- Purpose: the hinge pin of a finger joint, which also holds the finger's plastic cover on.
- Datum: the joint's middle plane, z = 0.
- Two aluminium cheeks with reamed 3 mm holes, from 4.1 to 5.4 mm on each side. The pin must not turn or wander in them.
- Between them an 8 mm wide part swings on two bronze bushes of 3 mm bore, each 2.8 mm long and flush with that part's sides.
- The cover lies outside the cheeks. On the +z side it has a hexagonal recess, 4.2 mm across flats, down to the cheek. On the −z side it has a round well, 4.2 mm across, with its floor at z = −6.6 and a 3.1 mm hole through that floor.
- Where the cover is narrowest its faces lie at ±7.45 mm. Both ends should finish flush there, and the cover must not be squeezed.
- Overload at rest: 1,675 N across the joint.
- Greased, indoors. 9,000 a year.

Each cheek passes about 840 N to the bush beside it, with 2.15 mm between their centres. That bends the pin with 1,800 N mm, roughly 750 MPa at the bottom of its end thread. Soft stainless would stay bent, so I turn the pin from 420, harden it and grind the journal to 2.97 mm.

At the head end a land, 3.015 mm across and 1.3 mm long, presses into one cheek only. The pin then stays with the link, turns in the bronze, and still slides easily through the far cheek.

The head is a 4 mm hexagon, 2.05 mm high. It rests on the cheek, sits in the cover's recess and ends at 7.45 mm. The far end has an M1.6 thread, 4 mm deep. It stands 0.05 mm above the cover's floor, so a screw with a 0.8 mm head tightens on steel, traps the cover without squeezing it, and ends at 7.45 mm too. A 0.3 mm chamfer leads the pin through the bushes.

The model, in build123d:

```python
"""Finger axle. Here z = 0 is the head's seat on the cheek, at z = +5.4 in the joint, and Z points to the threaded end, the joint's -z side."""

from build123d import *

PLAY = 0.03
SIDE_GAP = 0.1
AXLE_D = 3
FORK_W = 8
LINK_W = 10.8
HEAD_AF = 4
AXLE_TAP = 4
LAND_D = 3.015
FINGER_SEAT = 6.6
CHEEK = (LINK_W - FORK_W) / 2 - SIDE_GAP
WAFER_H = 0.8
PROUD = 0.05
EAR_FACE = FINGER_SEAT + PROUD + WAFER_H
FINGER_AXLE_L = LINK_W / 2 + FINGER_SEAT + PROUD
FINGER_HEAD_H = EAR_FACE - LINK_W / 2
LOW, HIGH = (Align.CENTER, Align.CENTER, Align.MIN), (Align.CENTER, Align.CENTER, Align.MAX)


def tapped(d, pitch, depth, *places):
    """Blind tapped holes, each down the -Z of its place; the drill runs on under the thread."""
    with Locations(*places):
        Cylinder(d / 2, depth, align=HIGH, mode=Mode.SUBTRACT)
        Cylinder((d - pitch) / 2, depth + 3 * pitch, align=HIGH, mode=Mode.SUBTRACT)


length = FINGER_AXLE_L
head = FINGER_HEAD_H
land = CHEEK

with BuildPart() as part:
    Cylinder((AXLE_D - PLAY) / 2, length, align=LOW)
    chamfer(part.edges().sort_by(Axis.Z)[-1], 0.3)
    if land:
        Cylinder(LAND_D / 2, land, align=LOW)
    if head:
        with BuildSketch():
            RegularPolygon(HEAD_AF / 2, 6, major_radius=False)
        extrude(amount=-head)
    tapped(1.6, 0.35, AXLE_TAP, Pos(0, 0, length))

result = part.part
```
